Two of these hold a feeder's outer track off the bowl's wall, at 332° and 4.5°. From the bowl's axis, the wall's outer face is at 155 mm radius and the track covers 175 to 197 mm; the track's underside is the datum for heights. A lined pan floor lies 27 mm below it, and rejected springs, 12.7 mm across and 6.4 mm high, must slide through underneath. Each carries about 0.2 kg of stainless track, shaken up and down at up to 70 m/s²; a plate elsewhere takes the sideways shake. 600 a year.

The load is small: 0.2 kg × 70 m/s² = 14 N, 31 mm out from the wall. What counts is that the track doesn't flutter, and that springs still pass below.

An upright rib gives the most stiffness for its metal. It reaches from the wall at 155 mm to the track's outer edge at 197 mm, so the whole width is backed. It is 13 mm deep, which leaves 14 mm over the pan floor, or about 13 mm once the rib is lined too: enough for a spring 12.7 mm across. A rib 1 mm deeper would stop those that come through upright. The outer lower corner has a 6 mm radius.

At 3 mm thick the stress is 14 × 31 / 84.5 = 5 MPa. The rib is laser cut from 304, to weld to wall and track.

The part in CadQuery (millimetres):

```python
"""Track gusset."""

import cadquery as cq

PLATE_R = 150
SHEET_T, RIB_T = 2, 3
SKIRT_T = 3
BOWL_IN = PLATE_R + SKIRT_T
BOWL_R = BOWL_IN + SHEET_T
LEDGE_W = 22
TRACK_R = 175
TRACK_OUT = TRACK_R + LEDGE_W
GUSSET_H = 13
GUSSET_CORNER = 6


def bar_section(radius, z, width, height):
    return (radius, z), (radius + width, z), (radius + width, z + height), (radius, z + height)


height = GUSSET_H
corner = GUSSET_CORNER

rib = (
    cq.Workplane("XY")
    .polyline(bar_section(BOWL_R, -height, TRACK_OUT - BOWL_R, height))
    .close()
    .extrude(RIB_T / 2, both=True)
    .edges("|Z and >X and <Y")
    .fillet(corner)
)

result = rib
```
